- This is the left outer wall of a CO2 incubator's welded housing, and it takes half of the cabinet's weight down to two feet.
- Datum: wall's outer face, housing's front face (y) and bench (z), mm. The housing spans y = 0 to 713, z = 20 to 1,020.
- Floor sheet (1.5 thick) and roof sheet (1 thick) start 3 inside the outer face and join the wall along its lower and upper edges.
- Front frame (by a flange 30 deep), deck and two foot rails are welded to its inner face. The rails are 2 thick, lie on the floor sheet over the feet and hold the feet's M10 weld nuts.
- M10 feet stand 30 inside the outer face, at y = 70 and 590, with lock nuts 16 across flats.
- Rear panel: 4.2 mm screws at y = 642, z = 120, 520 and 920. The chamber sets this panel's depth, so it needs 2 mm of adjustment either way.
- Rear cover: M4 screws at y = 699, same heights.
- Load: 175 kg filled, so 860 N a side.
- Wiped with ethanol; at most 70 °C.
- 1,500 a year.

I make the wall from one sheet of 1 mm DC01, laser cut, folded twice and powder coated after welding. Dies wouldn't pay at 1,500 a year. The weight runs down in the plane of the sheet: 860 N over 713 x 1 mm is 1.2 MPa. A sheet this thin buckles long before it yields. Between the front frame's flange and the rear panel's screws it stands free over 612 mm, and there it buckles at 3.6 x 210,000 x (1 / 612)² = 2.0 MPa, so the thin wall is enough. The foot rails carry the weight over the last 30 mm to the feet. The 1 mm flange couldn't: 430 N x 30 mm is 12,900 N mm, which puts 390 MPa even on a 200 mm length of it, and DC01 yields below 280 MPa.

The upper and lower edges turn in by 50 mm. That gives laps of 47 mm on floor and roof. It also puts the whole lock nut of each foot on the flange, since the foot stands 30 mm in. The foot holes are 11 mm.

The rear panel takes its place from the chamber, not from the housing. Its three screws therefore sit in slots 9.5 x 4.5 mm that lie along the depth and allow 2.5 mm either way. Round holes would pull the panel out of line with the chamber. The rear cover needs no such adjustment and has round 4.5 mm holes.

The part in OpenSCAD (millimetres):

```openscad
// Left side. x = 0 is the middle of the housing, so the wall's outer face is at x = -370; y and z are the brief's.

$fn = 96;

WIDTH = 740;
HEIGHT = 1020;
FOOT = 20;
DEPTH = 713;
THIN = 1;
RUNNER = 50;
HALF = WIDTH / 2;
MIDDLE = (HEIGHT + FOOT) / 2;
FOOT_X = 340;
FOOT_YS = [70, 590];
ROOM_D = 575;
RIM_Y = -4;
BACK_Y = RIM_Y + ROOM_D + THIN;
MAT = 25;
STUD_Y = BACK_Y + 2;
WALL_Y = STUD_Y + 2 * MAT;
SCREW_ZS = [120, MIDDLE, 920];

// Puts a tool on the outer face of the side, its axis along x.
module side(y, z) {
    translate([-HALF, y, z]) rotate([0, 90, 0]) children();
}

module drill(d, reach = 5) {
    cylinder(d = d, h = 2 * reach, center = true);
}

// A rectangle that stands on y = 0, with its two lower corners rounded.
module trough(width, deep, r) {
    hull() {
        for (s = [-1, 1])
            translate([s * (width / 2 - r), r]) circle(r);
        translate([-width / 2, r]) square([width, deep - r]);
    }
}

// A U that opens to +y, of sheet t thick; inside radius t.
module channel(width, deep, t) {
    difference() {
        trough(width, deep, 2 * t);
        translate([0, t]) trough(width - 2 * t, deep, t);
    }
}

difference() {
    translate([-HALF, 0, MIDDLE])
        rotate([0, -90, -90])
            linear_extrude(DEPTH)
                channel(HEIGHT - FOOT, RUNNER, THIN);

    for (z = SCREW_ZS) {
        // the rear panel finds its place from the chamber
        side(WALL_Y + 18, z)
            hull()
                for (s = [-1, 1])
                    translate([0, s * 5 / 2, 0]) drill(4.5);

        // cover screws
        side(DEPTH - 14, z) drill(4.5);
    }

    // feet
    for (y = FOOT_YS)
        translate([-FOOT_X, y, FOOT]) drill(11);
}
```
